When a joint of a large robot arm overruns, a cast lug hits a rubber-like sleeve. This part carries the sleeve and is meant to be the piece that suffers.
- It sits in a blind hole, 32 mm across and 46 mm deep, in an iron casting, fixed with retaining compound.
- The sleeve is 32 mm inside, 56 mm outside and 35 mm long. It lies on the casting's face and must not come off.
- At the joint with the weakest castings the blow lands 25.5 mm above that face. The castings there stand 160 kN, so this part must give way first, by bending and not by snapping.
- Nothing may stand more than 42 mm above the face.
- Four per robot.

The hole and the sleeve set the diameter, so the steel's strength decides when the pin bends. A 31.9 mm round bar bends fully at d³/6 times its yield stress. For 42CrMo4 tempered to 700 MPa that is 31.9³ / 6 x 700 = 3.8 kNm, and 3.8 / 0.0255 = 149 kN. That is under the castings' 160 kN, but not by much, so the bar must not be harder. Heat-treated bar is usually sold by its least yield stress and may have much more: at 800 MPa the pin would stand 170 kN, and the castings would break first. The order must therefore name 700 MPa as the upper limit, and the bar's certificate must show the measured value. In this temper the steel bends well before it breaks.

The pin is turned in one piece from heat-treated bar. The shank is 0.08 mm smaller than its hole, for the retaining compound, and is chamfered to start easily.

A head 44 mm across and 5 mm thick keeps the sleeve on. It is narrower than the 56 mm sleeve, so the lug meets rubber first. The top stands 40 mm above the face.

The part in FreeCAD (millimetres):

```python
"""Stop pin. Bonded into its socket, down to the buffer that its head holds."""

import FreeCAD as App
import Part
from FreeCAD import Vector

STOP_H = 40
STOP_PIN, STOP_HEAD, STOP_SOCKET = 32, (44, 5), 45  # a pin takes a crash by bending, and is then replaced
PLAY = 0.04


def spin(profile):
    """Revolves an (r, z) profile about the z axis."""
    points = [Vector(r, 0, z) for r, z in profile]
    face = Part.Face(Part.makePolygon(points + points[:1]))
    return face.revolve(Vector(0, 0, 0), Vector(0, 0, 1), 360)


STOP_PIN_PROFILE = [(0, -STOP_SOCKET), (STOP_PIN / 2 - 1.5, -STOP_SOCKET), (STOP_PIN / 2 - PLAY, 1.5 - STOP_SOCKET), (STOP_PIN / 2 - PLAY, STOP_H - STOP_HEAD[1]), (STOP_HEAD[0] / 2, STOP_H - STOP_HEAD[1]),
                    (STOP_HEAD[0] / 2, STOP_H - 1), (STOP_HEAD[0] / 2 - 1, STOP_H), (0, STOP_H)]

result = spin(STOP_PIN_PROFILE)
Part.show(result)
```
